This housing section joins a servo motor to a planetary reducer; 20,000 are needed a year. Heights run from the motor face. The motor has a 60 mm square flange, a 50 h7 pilot 3 mm high and M4 bolts on a 70 mm circle. A clamp collar sweeps 34 mm across from 3.5 to 12.5 mm; a 3 mm key reaches its screw from the side, 8 mm up and 7.5 mm off centre. A 30 × 7 mm input bearing starts at 14.5 mm, kept in by a 1.2 mm circlip. A 32 × 7 mm output bearing starts at 25 mm on a 0.46 mm shim and brings 480 N sideways and 294 N of thrust. At 29 mm a steel ring joins on, with a recess 34.8 mm across and 6.5 mm deep, four M2.5 screws midway between the motor's bolts and two 2.5 mm dowels 22.5 degrees past opposite screws, all on a 39.2 mm circle. Above 20 mm, stay within 50 mm across.

A square flange on a round, hollow neck wastes metal if cut from solid, and 20,000 a year pays for a die. I cast it in A380, with 1 degree of draft outside and 3 inside.

The room round the collar is cast, 46 mm wide and narrowing above. Pockets 10 mm deep between this room and the motor threads split the thick corners into thinner walls. The flange is 14 mm thick and takes blind M4 threads 8 mm deep.

The faces that locate something are machined, and the holes drilled. Both bearing seats and the 5 mm long spigot are turned in one holding, so they share an axis. The spigot then holds the piece while the motor's register is bored, 4 mm deep to clear the pilot. A 27 mm lip stops the input bearing, and a groove takes its circlip. The key enters through a 6 mm hole in the side. The weak spot is the 1.2 mm of metal outside each motor thread, where the flange's corners are cut back.

The model, in CadQuery:

```python
"""Motor adapter."""

from math import cos, radians, sin, tan
import cadquery as cq

SEAT_FIT = 0.01  # the bearing seats lie this far over the bearings' size
REAR_PILOT_PLAY = 0.02
LIGHT_PRESS = 0.01  # interference of the dowels
SLIP = 0.02  # play of the motor's pilot
EDGE = 0.2
LEAD_IN = 0.3
REAM_STOCK, REAM_SHORT = 0.1, 0.5  # a reamed hole is drilled so much smaller and deeper
DRILL_POINT = 118
PITCH = {2.5: 0.45, 4: 0.7}  # ISO 261 coarse threads
REAR_OUTSIDE = 32  # 6804
INPUT_OUTSIDE, INPUT_WIDTH = 30, 7  # 6903, sealed
BODY_D = 45
ADAPTER_LENGTH = 29
BODY_SCREW, SCREW_CIRCLE, HOLES = 2.5, 39.2, 4
SCREW_THREAD_DEPTH = 6.5
DOWEL_D = 2.5
DOWEL_ANGLE = 22.5
DOWELS = 2
DOWEL_SOCKET_D = DOWEL_D - LIGHT_PRESS
ADAPTER_SOCKET_DEPTH = 3
REAR_SPIGOT_D, REAR_SPIGOT_LENGTH = 34.8, 5  # long enough to hold the adapter by while its register is bored
FLANGE_SIDE, FLANGE_THICK, FLANGE_CORNER = 60, 14, 5.8
CORNER_RADIUS, RIM_RADIUS, NECK_RADIUS, DRAFT = 2.5, 1.2, 2.5, 1
ACCESS_D, ACCESS_X, ACCESS_Z = 6, -7.5, 7.7
CORNER_ANGLE = 45
REGISTER_D, REGISTER_DEPTH = 50, 4  # servo flange 60: pilot 50 h7, 4 x M4 on 70, shaft 14 x 30
MOTOR_THREAD, MOTOR_CIRCLE, MOTOR_THREAD_DEPTH = 4, 70, 8
ROOM_D, ROOM_EAVES, ROOM_TOP_D, ROOM_HEIGHT, ROOM_RADIUS = 46, 9.5, 34, 13.3, 2  # round the clamp
CORE_CIRCLE, CORE_WIDTH, CORE_ARC, CORE_DEPTH, CORE_RADIUS, CORE_DRAFT = 58.4, 3.6, 32, 10, 1, 3  # corner pockets
LIP_D, INPUT_BEARING_Z = 27, 14.5
GROOVE_WIDTH = 1.3
BORE_GROOVE_D = 31.4
GROOVE_Z = INPUT_BEARING_Z + INPUT_WIDTH
ADAPTER_TOP = ADAPTER_LENGTH + REAR_SPIGOT_LENGTH
CARRIER_Z = 25
SHIM_THICK = 0.46
SHIM_Z = CARRIER_Z - SHIM_THICK


def polar(radius, angle):
    return radius * cos(radians(angle)), radius * sin(radians(angle))


def turned(points):
    """The solid turned about Z from its (radius, height) points."""
    return cq.Workplane("XZ").polyline(points).close().revolve()


def point_length(diameter):
    return diameter / 2 / tan(radians(DRILL_POINT / 2))


def tap_drill(size, depth):
    """Diameter and full depth of the hole under a blind thread."""
    return size - PITCH[size], depth + 3 * PITCH[size]


def stepped_hole(diameter, depth, drill, drill_depth):
    """A bore with its mouth broken, over a drilled hole with its point, from z = 0 down."""
    return turned([
        (0, 0), ((diameter + EDGE) / 2, 0), (diameter / 2, -EDGE / 2), (diameter / 2, -depth),
        (drill / 2, -depth), (drill / 2, -drill_depth), (0, -drill_depth - point_length(drill))])


def tapped_hole(size, depth):
    """A countersunk blind thread over its tap drill, from z = 0 down."""
    return stepped_hole(size, depth, *tap_drill(size, depth))


def dowel_socket(diameter, depth):
    """A blind reamed hole over its pilot, from z = 0 down."""
    return stepped_hole(diameter, depth, diameter - REAM_STOCK, depth + REAM_SHORT)


def ring(plane, height, diameter, count, start, tool):
    """Copies of a tool on a hole circle."""
    return (
        cq.Workplane(plane, origin=(0, 0, height))
        .polarArray(diameter / 2, start, 360, count)
        .eachpoint(lambda loc: tool.val().moved(loc), True)
    )


def corner_pocket():
    """A cored pocket, on the X axis."""
    half_width = CORE_WIDTH / 2 + tan(radians(CORE_DRAFT))
    middle, half_arc = CORE_CIRCLE / 2, CORE_ARC / 2
    inner, outer = middle - half_width, middle + half_width
    x, y = polar(middle, half_arc)
    dx, dy = polar(half_width, half_arc + 90)
    return (
        cq.Workplane("XY", origin=(0, 0, -1))
        .moveTo(*polar(outer, -half_arc))
        .threePointArc((outer, 0), polar(outer, half_arc))
        .threePointArc((x + dx, y + dy), polar(inner, half_arc))
        .threePointArc((inner, 0), polar(inner, -half_arc))
        .threePointArc((x + dx, -y - dy), polar(outer, -half_arc))
        .close()
        .extrude(CORE_DEPTH + 1, taper=CORE_DRAFT)
        .faces(">Z").edges().fillet(CORE_RADIUS)
    )


def adapter_skin():
    """The adapter's cast faces: flange, neck, clamp room and corner pockets."""
    lean, core_lean = tan(radians(DRAFT)), tan(radians(CORE_DRAFT))
    outline = cq.Sketch().rect(FLANGE_SIDE, FLANGE_SIDE).vertices().chamfer(FLANGE_CORNER)
    flange = (
        cq.Workplane("XY")
        .placeSketch(outline)
        .extrude(FLANGE_THICK, taper=DRAFT)
        .edges("not(<Z or >Z)").fillet(CORNER_RADIUS)
        .faces(">Z").edges().fillet(RIM_RADIUS)
        .faces("<Z").edges().chamfer(LEAD_IN)
    )
    neck = turned([
        (0, FLANGE_THICK), (BODY_D / 2 + (ADAPTER_LENGTH - FLANGE_THICK) * lean, FLANGE_THICK),
        (BODY_D / 2, ADAPTER_LENGTH), (0, ADAPTER_LENGTH)])
    room = turned([
        (0, 0), (ROOM_D / 2 + ROOM_EAVES * core_lean, 0), (ROOM_D / 2, ROOM_EAVES),
        (ROOM_TOP_D / 2, ROOM_HEIGHT), (0, ROOM_HEIGHT)])
    room = room.edges("%CIRCLE and (not <Z)").fillet(ROOM_RADIUS)
    return (
        flange.union(neck)
        .edges(cq.selectors.BoxSelector((-1, -1, FLANGE_THICK - 0.5), (1, 1, FLANGE_THICK + 0.5)))
        .fillet(NECK_RADIUS)
        .cut(room)
        .cut(ring("XY", 0, 0, HOLES, CORNER_ANGLE, corner_pocket()))
    )


spigot = (
    cq.Workplane("XY", origin=(0, 0, ADAPTER_LENGTH))
    .circle((REAR_SPIGOT_D - REAR_PILOT_PLAY) / 2)
    .extrude(REAR_SPIGOT_LENGTH)
    .faces(">Z").edges().chamfer(LEAD_IN)
)

# Bearing seats, circlip groove and the motor's register
input_seat = (INPUT_OUTSIDE + SEAT_FIT) / 2
rear_seat = (REAR_OUTSIDE + SEAT_FIT) / 2
bore = turned([
    (0, ROOM_HEIGHT - 1), (LIP_D / 2, ROOM_HEIGHT - 1), (LIP_D / 2, INPUT_BEARING_Z),
    (input_seat, INPUT_BEARING_Z), (input_seat, SHIM_Z - LEAD_IN), (input_seat + LEAD_IN, SHIM_Z),
    (rear_seat, SHIM_Z), (rear_seat, ADAPTER_TOP - LEAD_IN), (rear_seat + LEAD_IN, ADAPTER_TOP),
    (0, ADAPTER_TOP)])
groove = cq.Workplane("XY", origin=(0, 0, GROOVE_Z)).circle(BORE_GROOVE_D / 2).extrude(GROOVE_WIDTH)
register_radius = (REGISTER_D + SLIP) / 2
register = turned([
    (0, 0), (register_radius + LEAD_IN, 0), (register_radius, LEAD_IN),
    (register_radius, REGISTER_DEPTH), (0, REGISTER_DEPTH)])

screw_holes = ring("XY", ADAPTER_LENGTH, SCREW_CIRCLE, HOLES, 0, tapped_hole(BODY_SCREW, SCREW_THREAD_DEPTH))
dowel_holes = ring(
    "XY", ADAPTER_LENGTH, SCREW_CIRCLE, DOWELS, DOWEL_ANGLE, dowel_socket(DOWEL_SOCKET_D, ADAPTER_SOCKET_DEPTH))
motor_holes = ring("YX", 0, MOTOR_CIRCLE, HOLES, CORNER_ANGLE, tapped_hole(MOTOR_THREAD, MOTOR_THREAD_DEPTH))

# Access to the clamp screw
access = cq.Workplane("XZ").center(ACCESS_X, ACCESS_Z).circle(ACCESS_D / 2).extrude(FLANGE_SIDE)

result = (
    adapter_skin()
    .union(spigot)
    .cut(bore)
    .cut(groove)
    .cut(register)
    .cut(screw_holes)
    .cut(dowel_holes)
    .cut(motor_holes)
    .cut(access)
)
```
